Where four 6 mm leads leave a robot's hollow forearm shaft, this fixed ring keeps them from rubbing on the shaft's end, which turns ±150°; 300 are needed a year. The shaft's end is 60 mm outside and 54 mm inside and lies 1 mm below the back face of a fixed cover, which has a 72 mm bore around it and four M4 threads on an 89 mm circle, and the bearing, 78 mm outside, sits beneath that bore and starts 2 mm below the face. A 40 mm tube runs through the middle, turns with the shaft and carries the leads on its outside.

The leads must touch something smooth before they reach the steel edge. The ring's lip has a bore of 53.5 mm, 0.25 mm inside the shaft's bore all round, so a lead that leans outward rests on the lip. Between lip and tube 6.75 mm remains for the 6 mm leads.

Acetal slides well against cable jackets and needs no grease. The ring is turned from stock, with both edges of the lip broken by 0.9 mm.

A 63 mm recess surrounds the shaft's end with 1.5 mm of air on every side, so nothing rubs when the shaft turns. A 71.8 mm spigot centres the ring in the cover. It enters only 1.5 mm and stays 0.5 mm off the bearing. The flange is 98 mm across and 5 mm thick, with four clearance holes for M4 screws.

The model, in CadQuery:

```python
"""Guide bush. It keeps the wrist's leads off the end of the turning shaft."""

import cadquery as cq

LEAD = 0.9  # lead-in chamfer
CLEARANCE = {3: 3.4, 4: 4.5, 5: 5.5, 6: 6.6, 8: 9, 10: 11}
B6812_BORE = 60
J4_BORE = 54
BUSH_FLANGE, BUSH_PCD, BUSH_SPIGOT = 98, 89, 72
BUSH_T = 5

START = -1.5  # end of the spigot
STEP = 0.5  # floor of the recess
spigot_r = (BUSH_SPIGOT - 0.2) / 2
flange_r = BUSH_FLANGE / 2
recess_r = (B6812_BORE + 3) / 2
bore_r = (J4_BORE - 0.5) / 2

# Section (r, z), with a lead-in on each outside corner
corners = [
    (spigot_r - LEAD, START),
    (spigot_r, START + LEAD),
    (spigot_r, 0),
    (flange_r - LEAD, 0),
    (flange_r, LEAD),
    (flange_r, BUSH_T - LEAD),
    (flange_r - LEAD, BUSH_T),
    (bore_r + LEAD, BUSH_T),
    (bore_r, BUSH_T - LEAD),
    (bore_r, STEP + LEAD),
    (bore_r + LEAD, STEP),
    (recess_r, STEP),
    (recess_r, START + LEAD),
    (recess_r + LEAD, START),
]

bush = (
    cq.Workplane("XZ")
    .polyline(corners)
    .close()
    .revolve(360, (0, 0, 0), (0, 1, 0))
)

bush = (
    bush.copyWorkplane(cq.Workplane("XY", origin=(0, 0, BUSH_T)))
    .polarArray(BUSH_PCD / 2, 45, 360, 4)
    .hole(CLEARANCE[4])
)

result = bush
```
